Behind the drive board of a robot joint, four cables come out of a central tube and go to terminals. The tube turns with the joint, so the cables twist. Something must hold them and keep that movement away from the terminals; it also earths the joint.

Centre and angles are the board's.
- Three M3 posts stand on a 112 mm circle at 30°, 150° and 270°, 15 mm above the board.
- The tube's bore is 22 mm at most.
- Pairs of stud terminals, 20 mm apart, are centred at 54 mm radius at 90° and 210°, 11.5 mm tall. A spanner must reach their nuts from behind with everything fitted.
- A taller plug stands at 56 mm radius, at 48°.
- One M4 earth screw is needed. Its press-in nut wants a 5.4 mm hole and has a 7.9 mm head.
- Room: a 126 mm circle.
- Three per robot, 450 a year.

Two needs pull against each other: the cables want a support close round the tube, and the terminals want open space behind them. A ring on three narrow arms gives both. The arms follow the posts at 30°, 150° and 270°, so the terminals at 90° and 210° stay open to a spanner.

The ring is 66 mm outside with a 46 mm opening, wide enough for the cables to fan out. Three slots of 9 × 3 mm take cable ties; the twist then stays on the tube's side of the ties.

Each arm is 12 mm wide and ends round its 3.4 mm post hole. On the arm at 30°, at 32 mm radius, the metal widens to a pad of 7.9 mm radius round the 5.4 mm hole for the earth nut.

The plate is 1.5 mm 5052-H32: it conducts, takes a press-in nut, and is stiff enough for tied cables. The laser cuts it flat, with no bends, and it is deburred where the cables touch.

The part in FreeCAD (millimetres):

```python
"""Cable plate large. The harness is tied to its ring, so that twist stays away from the terminals."""

import math
import FreeCAD as App
import Part
from FreeCAD import Vector

CLEAR = {3: 3.4, 4: 4.5, 5: 5.5, 6: 6.6, 8: 9, 10: 11, 12: 13.5, 16: 17.5}
CABLE_PLATE_T = 1.5
POST_AT = 30
LARGE_BOARD = dict(name="large", d=126, bore=38, pcd=112, poles=20, core=4, control=(54, 0), reader=88, track=53, land=88,
                   plugs={"tube": (54, 210), "branch": (54, 90), "wrist": (56, 48), "motor": (53, 330), "brake": (55, 120), "encoder": (55, 178)})
CLINCH = dict(hole=5.4, shank=0.9, d=7.9, h=2)                  # the M4 nut for the earth screw in each cable plate

ORIGIN = Vector(0, 0, 0)
Z = Vector(0, 0, 1)


def sin(degrees):
    return math.sin(math.radians(degrees))


def cos(degrees):
    return math.cos(math.radians(degrees))


def polar(r, angle, z=0):
    return Vector(r * cos(angle), r * sin(angle), z)


def circle_of(pcd, count, start=0):
    """The places of a bolt circle."""
    return [polar(pcd / 2, start + k * 360 / count) for k in range(count)]


def holes(places, d, z0, z1):
    """Holes along z in the piece that is being built."""
    return [Part.makeCylinder(d / 2, abs(z1 - z0), Vector(p.x, p.y, min(z0, z1))) for p in places]


def slot(length, width, height):
    """A slot along x, centred on the origin."""
    r = width / 2
    x = length / 2 - r
    wire = Part.Wire([
        Part.LineSegment(Vector(-x, -r, 0), Vector(x, -r, 0)).toShape(),
        Part.Arc(Vector(x, -r, 0), Vector(x + r, 0, 0), Vector(x, r, 0)).toShape(),
        Part.LineSegment(Vector(x, r, 0), Vector(-x, r, 0)).toShape(),
        Part.Arc(Vector(-x, r, 0), Vector(-x - r, 0, 0), Vector(-x, -r, 0)).toShape(),
    ])
    return Part.Face(wire).extrude(Vector(0, 0, height))


def around(shape, r, count, start):
    """Copies of a shape on a circle, each turned to face outwards."""
    moved = shape.translated(Vector(r, 0, 0))
    return [moved.rotated(ORIGIN, Z, start + k * 360 / count) for k in range(count)]


def post_holes(board):
    return circle_of(board["pcd"], 3, POST_AT)


def earth_place(b):
    return polar(b["bore"] / 2 + 13, POST_AT)


b = LARGE_BOARD

ring = Part.makeCylinder(b["bore"] / 2 + 14, CABLE_PLATE_T).rotated(ORIGIN, Z, POST_AT)
arms = around(slot(b["pcd"] / 2 + 6, 12, CABLE_PLATE_T), b["pcd"] / 4 + 3, 3, POST_AT)
earth = Part.makeCylinder(CLINCH["d"], CABLE_PLATE_T).rotated(ORIGIN, Z, POST_AT).translated(earth_place(b))
plate = ring.multiFuse(arms + [earth]).removeSplitter()

cuts = [Part.makeCylinder(b["bore"] / 2 + 4, CABLE_PLATE_T)]
tie_slot = slot(9, 3, CABLE_PLATE_T).rotated(ORIGIN, Z, 90)
cuts += around(tie_slot, b["bore"] / 2 + 9, 3, POST_AT + 60)
cuts += holes(post_holes(b), CLEAR[3], 0, CABLE_PLATE_T)
cuts += holes([earth_place(b)], CLINCH["hole"], 0, CABLE_PLATE_T)
plate = plate.cut(cuts).removeSplitter()

result = plate
Part.show(result)
```
